Cover one side of the middle segment of a robot thumb; a mirrored half closes the other side at the middle plane. From the segment's first joint, x runs to its second joint at 23 mm, z to the thumb's back, and y outward. Inside is a metal link with its flank at y 5.4; over the first joint its crank rises to z 14.8. The thumb's tip turns about the second joint, with its collar about 4.8 mm from the axis. The previous segment's side plate, outer face at y 8.1, turns 46° about the first joint and reaches 6.3 mm from it. Steel axles with M1.6 threads in their ends offer fixing points at x 0, z 0 and x −3.3, z 5.3, both ending at y 9.4, and at x 23, z 0, ending at y 6.6. A rubber ring, glued to this half only, must sit round the segment between about x 7 and 19, its rear edge flush with the surface. Grips press on its middle with up to about 30 N. The plate must never rub. 1,000 a year, indoors.

The shape is a shell that curves both ways and has to hide moving metal, so it is injection moulded in PC-ABS, with a wall of about 1.3 mm over the back of the first joint.

The side plate sets the inside. The flat there is at y 8.4, 0.3 mm off the plate, with a round clearance of 6.7 mm radius for its end. The two halves meet at their rims, so tightening the screws cannot press the shell onto the plate.

All three screws tighten on the axles' steel ends, and their heads hold the shell by a ledge round each axle. The ledge is 1 mm thick at the first joint and 1.2 mm at the second, where a boss rests on the link. A raised oval surrounds the two rear screws, so their heads are sunk.

At a wavy edge between x 6.6 and 7.9 the surface steps down by about 1 mm to seat the rubber ring. It does not step up again in front, so the ring's front edge stands about 1 mm proud. Beyond that the shell narrows and ends in a round ear at the second joint.

The part in CadQuery (millimetres):

```python
"""Thumb knuckle shell left."""

import math
import cadquery as cq

DRAFT = 1
THUMB_MIDDLE = 23
LONG_HEAD = (-3.3, 5.3)
AXLE = 3
THUMB_CORE = 5.4
KNUCKLE_SEAT = 8.4
FINGER_AXLE, THUMB_AXLE = 6.6, 9.4                                  # half lengths: through the shells, so that their screws tighten on steel
WAFER = 4.5
HEEL_SKIN = [(-8, 10.4, -10.5, 16.8, 4), (1, 10.6, -10, 17.2, 4), (8, 10.2, -9, 14.6, 3.6), (21, 8.5, -7.9, 12.4, 3)]
WAIST_SKIN = [(4, 9.5, -8.8, 15.4, 3.8), (8, 9.2, -8.1, 13.6, 3.6), (18, 7.9, -7.2, 11.7, 3.2), (29, 7.5, -7, 11, 3)]
HEEL_ROOM = [(-9, 9.1, -9.2, 16, 4), (0, 9.3, -8.9, 15.9, 4), (8, 8.1, -6.9, 12.3, 3.6), (18, 6.7, -6, 10.6, 3.2), (30, 6.3, -5.8, 9.9, 3)]
EAR = 4.6


def belt(plane, *wheels):
    """The outline on a workplane of a belt laid anticlockwise round wheels (x, y, r); it passes inside those with a negative radius."""
    normals = [math.atan2(b[1] - a[1], b[0] - a[0]) - math.acos((a[2] - b[2]) / math.dist(a[:2], b[:2]))
               for a, b in zip(wheels, wheels[1:] + wheels[:1])]

    def rim(wheel, angle):
        return wheel[0] + wheel[2] * math.cos(angle), wheel[1] + wheel[2] * math.sin(angle)

    outline = plane.moveTo(*rim(wheels[0], normals[-1]))
    for k, wheel in enumerate(wheels):
        on, off = normals[k - 1], normals[k]
        if wheel[2]:
            wrap = (off - on) % math.copysign(math.tau, wheel[2])
            outline = outline.threePointArc(rim(wheel, on + wrap / 2), rim(wheel, off))
        outline = outline.lineTo(*rim(wheels[(k + 1) % len(wheels)], off))
    return outline.close()


def rounded(plane, *corners):
    """The outline on a workplane through anticlockwise corners (x, y, fillet radius)."""
    wheels = []
    for k, (x, y, radius) in enumerate(corners):
        back, on = ((cq.Vector(*corners[(k + step) % len(corners)][:2]) - cq.Vector(x, y)).normalized() for step in (-1, 1))
        sine = on.cross(back).z
        centre = cq.Vector(x, y) + (back + on) * (radius / abs(sine) if radius else 0)
        wheels.append((centre.x, centre.y, math.copysign(radius, sine)))
    return belt(plane, *wheels)


def even(rows, count):
    """Rows at even steps of x, on curves through the given ones that never overshoot them."""
    rates = [[(v - u) / (b[0] - a[0]) for u, v in zip(a, b)] for a, b in zip(rows, rows[1:])]
    slopes = [rates[0], *([2 * p * q / (p + q) if p * q > 0 else 0 for p, q in zip(a, b)] for a, b in zip(rates, rates[1:])), rates[-1]]
    out = []
    for i in range(count):
        x = rows[0][0] + (rows[-1][0] - rows[0][0]) * i / (count - 1)
        k = min(sum(row[0] <= x for row in rows), len(rates)) - 1
        step = rows[k + 1][0] - rows[k][0]
        t = (x - rows[k][0]) / step
        out.append([(1 + 2 * t) * (1 - t) ** 2 * a + t * (1 - t) ** 2 * step * p + t * t * (3 - 2 * t) * b + t * t * (t - 1) * step * q
                    for a, b, p, q in zip(rows[k], rows[k + 1], slopes[k], slopes[k + 1])])
    return out


def half_oval(x, half, z0, z1, fullness, spans=14):
    """One side of a digit's section, from its palm side to its back; it leans in from the parting by the draft."""
    mid, high, lean = (z0 + z1) / 2, (z1 - z0) / 2, abs(half) * math.tan(math.radians(1.5 * DRAFT))
    power = 2 / fullness
    fine = []
    for k in range(401):
        out = math.sin(k * math.pi / 400) ** power if 0 < k < 400 else 0
        cosine = math.cos(k * math.pi / 400)
        fine.append(cq.Vector(x, half * out, mid - (high - lean * out) * math.copysign(abs(cosine) ** power, cosine)))
    run = [0]
    for a, b in zip(fine, fine[1:]):
        run.append(run[-1] + (b - a).Length)
    points = [fine[0]]
    for k in range(1, spans):
        s = run[-1] * k / spans
        i = sum(r <= s for r in run) - 1
        points.append(fine[i] + (fine[i + 1] - fine[i]) * ((s - run[i]) / (run[i + 1] - run[i])))
    points.append(fine[-1])
    ways = [cq.Vector(0, way * half, lean).normalized() * (run[-1] / spans) for way in (1, -1)]
    return cq.Edge.makeSpline(points, tangents=ways, parameters=list(range(spans + 1)), scale=False)


def limb(rows):
    """The -y half of a digit's smooth body through rows."""
    sections = [cq.Wire.assembleEdges([half_oval(x, -half, z0, z1, n), cq.Edge.makeLine(cq.Vector(x, 0, z1), cq.Vector(x, 0, z0))])
                for x, half, z0, z1, n in even(rows, 12)]
    return cq.Workplane(obj=cq.Solid.makeLoft(sections))


def taper(diameter, height, base, way=(0, -1, 0)):
    """A pin that stands on its base and widens by its draft."""
    return cq.Workplane(obj=cq.Solid.makeCone(diameter / 2, diameter / 2 + height * math.tan(math.radians(DRAFT)), height,
                                              cq.Vector(*base), cq.Vector(*way)))


def axle_seat(point, half):
    """The room in a shell for an axle (x, z) that ends at y = -half, and for its screw."""
    base = (point[0], -half, point[1])
    shank = cq.Workplane("XZ", origin=base).circle((AXLE + 0.15) / 2).extrude(-2)
    return taper(WAFER + 0.2, 3, base).union(shank)


def seated(body, half):
    """A half shell's room, flat along the links."""
    return body.intersect(cq.Workplane("XY").box(200, half + 1, 100, centered=False).translate((-50, -half, -50)))


def knuckle_room():
    return (
        seated(limb(HEEL_ROOM), KNUCKLE_SEAT)
        .cut(taper(6.6, 3, (THUMB_MIDDLE, -THUMB_CORE, 0)))
        .union(taper(13.4, 4, (0, -KNUCKLE_SEAT, 0), (0, 1, 0)))            # the side plate's lug swings here
    )


def make_knuckle_shell():
    """Half of the cover of the thumb's middle segment; the halves meet at their rims, which keeps them off the side plates.
    This half is built on the -y side: the brief's outward y is -y here."""
    # step on which the pad seats
    step = rounded(
        cq.Workplane("XZ"),
        (6, -14, 0), (30, -14, 0), (30, 20, 0), (9, 20, 0), (6.6, 9, 10), (8, 1, 12),
    ).extrude(12, taper=-DRAFT)
    # raised oval round the two screws
    oval = belt(
        cq.Workplane("XZ").workplane(offset=THUMB_AXLE),
        (0.3, 0.5, 5), (LONG_HEAD[0] + 1.2, LONG_HEAD[1] + 1, 6.4),
    ).extrude(1.6, taper=45)
    outline = rounded(
        cq.Workplane("XZ"),
        (-2.2, -3.6, 3.6), (5.1, -3.6, 1), (5.4, -8, 3), (7, -11, 0), (7, -13, 0), (19.8, -13, 0), (20.5, -EAR, 1), (THUMB_MIDDLE + EAR, -EAR, EAR),
        (THUMB_MIDDLE + EAR, 1.5, 2), (THUMB_MIDDLE + 2, 4.1, 0.6), (THUMB_MIDDLE + 2, 20, 0), (-2.8, 20, 0), (-6.8, 11, 8), (-6.6, 4.2, 5),
    ).extrude(12, taper=DRAFT)

    shell = limb(HEEL_SKIN).cut(step).union(limb(WAIST_SKIN)).union(oval).intersect(outline)
    for point, half in (((0, 0), THUMB_AXLE), (LONG_HEAD, THUMB_AXLE), ((THUMB_MIDDLE, 0), FINGER_AXLE)):
        shell = shell.cut(axle_seat(point, half))
    return shell.cut(knuckle_room())


result = make_knuckle_shell()
```
